- The back wall of a mains-powered bench instrument. It closes the case, props the cover under a 250 N unit, and holds the connections.
- Datum: x from the case's middle, z from the bench.
- Between a floor at z 11.2, whose sides rise to z 28, and a cover at z 122.8; 255.6 wide inside the cover.
- M3 joints, 9 in from the outer face: floor at x -112, 25, 110; cover sides at z 80.
- A 92 mm square fan passes through from outside, centred on (-38.5, 63), with its lead beside it. Its plate takes M3 at ±54, ±35 from there.
- C14 inlet: body 27.6 by 31.6 at (100, 40), screws 36 apart.
- Upright flat-cable bushes: 50 by 8 at (116, 88), 32 by 8 at (101, 98).
- M4 earth stud at (76, 68); M4 bonding screw at (39, 85).
- An inner wall screws on at x 61, z 40 and 88.
- Warm electronics need air through x 70 to 92, z 82 to 116.
- 600 a year.

More than a third of this wall is openings, so its stiffness has to come from the edges. I punch it from 1 mm galvanised steel and bend four flanges of 15 mm inward. The top one supports the cover, the bottom one sits on the floor, and the side ones start at z 30, just above the floor's own sides.

The fan window is 97 by 93. That leaves 2.5 mm at each side of the fan, for the lead, and only 0.5 mm above and below, where the wall has least to spare.

The screws of floor, cover, fan plate and bonding lead get clinch nuts. The inlet and the inner wall get plain 3.4 mm holes. The earth stud is pressed in, so that it stays put when its nuts are turned.

The vent is 24 round holes of 3.4 mm at 6 mm pitch.

The part in CadQuery (millimetres):

```python
"""Rear panel."""

import cadquery as cq

BOTTOM, TOP = 10, 124                       # underside of the base, top of the cover
COVER_T = 1.2
COVER_HALF = 129
UNDER_COVER = TOP - COVER_T
RACK_X = -38.5
T = 1                                       # of sheet metal, where nothing else is said
BASE_T, FLANGE, FLANGE_HOLE = 1.2, 15, 9
DECK = BOTTOM + BASE_T
CHASSIS_HALF, BASE_SIDE = COVER_HALF - COVER_T - 0.1, 18
PARTITION_X = 52
SIDE_SCREW = (-FLANGE_HOLE, 80)             # y, z
REAR_FEET = [(x, -FLANGE_HOLE) for x in (-112, 25, 110)]
PARTITION_SCREWS = [(PARTITION_X + FLANGE_HOLE, z) for z in (40, 88)]
FAN_AT = (RACK_X, 63)
FAN = 92
FAN_PLATE_SCREWS = [(FAN_AT[0] + i * 54, FAN_AT[1] + j * 35) for i in (-1, 1) for j in (-1, 1)]
FAN_WINDOW = (FAN + 5, FAN + 1)             # in the rear panel; the lead passes beside the fan
INLET_AT, INLET_CUT, INLET_PITCH = (100, 40), (28, 32), 36                 # IEC 60320 C14 with filter and fuses
INLET_SCREWS = [(INLET_AT[0] + k * INLET_PITCH / 2, INLET_AT[1]) for k in (-1, 1)]
EARTH_AT, BOND_AT = (76, 68), (39, 85)
RIBBON_AT, RIBBON_CUTS = {34: (116, 88), 20: (101, 98)}, {34: (50, 8), 20: (32, 8)}   # upright, by number of ways; the plugs pass the cuts
CLINCH = {3: 4.2, 4: 5.4}                   # shank


def flange(middle, outward, length):
    """Edge flange with the middle of its outer corner at the given point; outward runs along the sheet."""
    toward = cq.Vector(0, -1, 0)
    plane = cq.Plane(origin=middle, xDir=outward, normal=cq.Vector(*outward).cross(toward))
    return (
        cq.Workplane(plane)
        .moveTo(-3 * T, 0)
        .lineTo(-2 * T, 0)
        .tangentArcPoint((0, 2 * T), relative=False)
        .lineTo(0, FLANGE)
        .lineTo(-T, FLANGE)
        .lineTo(-T, 2 * T)
        .tangentArcPoint((-2 * T, T), relative=False)
        .lineTo(-3 * T, T)
        .close()
        .extrude(length / 2, both=True)
    )


# the web and four flanges; the outer face is y = 0
panel = (
    cq.Workplane("XZ")
    .moveTo(0, (DECK + UNDER_COVER) / 2)
    .rect(2 * (CHASSIS_HALF - 2 * T), UNDER_COVER - DECK - 4 * T)
    .extrude(T)
    .union(flange((0, 0, DECK), (0, 0, -1), 2 * (CHASSIS_HALF - 4)))
    .union(flange((0, 0, UNDER_COVER), (0, 0, 1), 2 * (CHASSIS_HALF - 10)))
)
side_z = (BOTTOM + BASE_SIDE + 2, 102)
for s in (-1, 1):
    panel = panel.union(flange((s * CHASSIS_HALF, 0, sum(side_z) / 2), (s, 0, 0), side_z[1] - side_z[0]))

# holes for the clinch nuts in the flanges
panel = panel.cut(
    cq.Workplane("XY", origin=(0, 0, DECK)).pushPoints(REAR_FEET).circle(CLINCH[3] / 2).extrude(T)
).cut(
    cq.Workplane("YZ").moveTo(*SIDE_SCREW).circle(CLINCH[3] / 2).extrude(CHASSIS_HALF + T, both=True)
)

# openings in the web
web_cuts = (
    cq.Workplane("XZ")
    .pushPoints(PARTITION_SCREWS + INLET_SCREWS).circle(3.4 / 2)
    .moveTo(*FAN_AT).rect(*FAN_WINDOW)
    .moveTo(*EARTH_AT).circle(4 / 2)
    .moveTo(*INLET_AT).rect(*INLET_CUT)
    .pushPoints(FAN_PLATE_SCREWS).circle(CLINCH[3] / 2)
    .moveTo(*BOND_AT).circle(CLINCH[4] / 2)
)
for ways, at in RIBBON_AT.items():
    length, width = RIBBON_CUTS[ways]
    web_cuts = web_cuts.moveTo(*at).rect(width, length)
panel = panel.cut(web_cuts.extrude(T))

vents = cq.Workplane("XZ").center(81, 99).rarray(6, 6, 4, 6).circle(1.7).extrude(T)   # vents of the dry bay
result = panel.cut(vents)
```
